In a mopping robot, this wheel takes slow motion off the motor's worm and passes it to a small gear above through a slip clutch. Heights are from the wheel's underside, which rests on a post.

- Worm: one start, module 0.5, 20 degrees, pitch diameter 6 mm. Its axis is horizontal, 10.5 mm from the wheel's axis and 2 mm up. Ratio 30 to 1.
- Shaft: a fixed 2 mm steel pin, upright and greased; 200 rpm.
- The gear above rests on this wheel at 11 mm. Three springy fingers hang from it, evenly spaced, 3 mm wide and 1 mm thick. Their flat inner faces stand 3 mm from the axis, and their ends are 1.9 mm up.
- The wheel must carry the fingers round up to about 8 mN m, then let them slip without damage, either way.
- The fingers must slide on from above at assembly.
- Moulds open straight. 200,000 a year.

The fingers need flats to sit on and corners to climb, so the clutch half is a hexagon 6 mm across its flats, moulded in one with the wheel. Its corners stand 3.46 mm out, so each finger springs 0.46 mm as it slips. The hexagon is the same in both directions.

It is 1.4 mm high, and the fingers cover 1.1 mm of that. A sloped shoulder above it spreads them when the gear is dropped on. Round it I sink a recess 10.3 mm across, which leaves them room to spring outward.

Acetal suits both the worm and the rubbing corners. Thirty teeth, 4 mm wide, lie centred on the worm. Each flank slants with the thread only where a straight-opening mould can release it.

A slim hub rises to 11 mm as the seat for the gear above. That also gives the wheel a long 2.15 mm bore, so it cannot tilt much on its pin.

The model, in build123d:

```python
"""Side worm wheel."""

import math
from build123d import *

WALL = 1.6
DRAFT = 1
PRESSURE_ANGLE = 20
MODULE, BACKLASH, FACE, GEAR_GAP = 0.5, 0.1, 3.5, 0.5
AXLE_TEETH = 36
SIDE_TEETH = 30
SIDE_FACE = 4
WORM_PITCH_D = 6
STAGE_ZS = [37 - k * (FACE + GEAR_GAP) for k in range(3)]  # undersides of the next three gears, above the floor; the first rests on this wheel
GEAR_HUB_D, GEAR_BORE = 5, 2.15
CLUTCH_AF = 6
CLUTCH_H = 1.4
FINGER_T = 1
WHEEL_D = 32
AXLE_Z = WHEEL_D / 2
MOTOR_Z = AXLE_Z + (MODULE * AXLE_TEETH + WORM_PITCH_D) / 2
LOW = (Align.CENTER, Align.CENTER, Align.MIN)


def lean(height, angle=DRAFT):
    """How far a drafted wall leans over a height."""
    return abs(height) * math.tan(math.radians(angle))


def polar(r, angle):
    return r * math.cos(math.radians(angle)), r * math.sin(math.radians(angle))


SIDE_WHEEL_Z = MOTOR_Z - SIDE_FACE / 2


def bosses(places, d, root, tip, mode=Mode.ADD, draft=DRAFT):
    """Drafted posts of diameter d at their tips; subtracted, they are cored holes."""
    radii = (d / 2 + lean(tip - root, draft), d / 2)
    with Locations(*[(x, y, min(root, tip)) for x, y in places]):
        return Cone(*(radii if tip > root else radii[::-1]), abs(tip - root), align=LOW, mode=mode)


def pin_holes(places, d, mouth, end, lead_in=0.0):
    """Straight holes that pins form, from the mouth to the end."""
    with Locations(*[Location((x, y, mouth), (0 if end > mouth else 180, 0, 0)) for x, y in places]):
        Cylinder(d / 2, abs(end - mouth), align=LOW, mode=Mode.SUBTRACT)
        if lead_in:
            Cone(d / 2 + lead_in, d / 2, lead_in, align=LOW, mode=Mode.SUBTRACT)


def gear_outline(module, teeth, backlash, inner=False, turns=(0, 0)):
    """Involute teeth with the first on +X. inner: the outline of a ring's gaps; turns: of the rising and the falling flanks."""
    pitch, angle = module * teeth / 2, math.radians(PRESSURE_ANGLE)
    base = pitch * math.cos(angle)
    root, tip = (pitch - 0.9 * module, pitch + 1.4 * module) if inner else (pitch - 1.25 * module, pitch + module)
    thick = math.pi * module / 2 + (backlash if inner else -backlash) / 2

    def half(r):
        roll = math.acos(min(base / r, 1))
        return math.degrees(thick / 2 / pitch + math.tan(angle) - angle - math.tan(roll) + roll)

    flank, step = (root, (root + tip) / 2, tip), 360 / teeth
    edges = []
    for k in range(teeth):
        rising, falling = ([polar(r, k * step + side * half(r) + turn) for r in flank[::-side]] for side, turn in zip((-1, 1), turns))
        edges += [Edge.make_three_point_arc(*rising), Edge.make_line(rising[-1], falling[0]), Edge.make_three_point_arc(*falling),
                  Edge.make_line(falling[-1], polar(root, (k + 1) * step - half(root) + turns[0]))]
    return Face(Wire(edges))


def helix_lead(teeth):
    """The lead of a worm wheel's teeth, which slant as the worm's thread does."""
    return math.pi * WORM_PITCH_D * teeth


def worm_wheel_teeth(teeth, middle, face):
    """Each flank slants with the worm's thread on that side of the mid-plane where the mould can leave it, and is straight on the other."""
    turn = 360 * SIDE_FACE / 2 / helix_lead(teeth)
    loft([gear_outline(MODULE, teeth, BACKLASH / 2, turns=turns).moved(Pos(0, 0, middle + z))  # the worm's groove gives the rest of the backlash
          for z, turns in ((-face / 2, (0, -turn)), (0, (0, 0)), (face / 2, (turn, 0)))], ruled=True)


top, corner_r = STAGE_ZS[0] - SIDE_WHEEL_Z, CLUTCH_AF / math.sqrt(3)
with BuildPart() as wheel:
    worm_wheel_teeth(SIDE_TEETH, SIDE_FACE / 2, SIDE_FACE)
    bosses([(0, 0)], 2 * (corner_r + FINGER_T + 0.7), SIDE_FACE, WALL, Mode.SUBTRACT)
    with BuildSketch(Plane.XY.offset(WALL)):
        RegularPolygon(corner_r, 6, rotation=30)
    extrude(amount=CLUTCH_H)
    extrude(wheel.faces().filter_by_position(Axis.Z, WALL + CLUTCH_H, WALL + CLUTCH_H).filter_by(Plane.XY)[0], 0.8, taper=30)
    bosses([(0, 0)], GEAR_HUB_D - 0.4, WALL + CLUTCH_H, top)
    pin_holes([(0, 0)], GEAR_BORE, 0, top, 0.3)

result = wheel.part
```
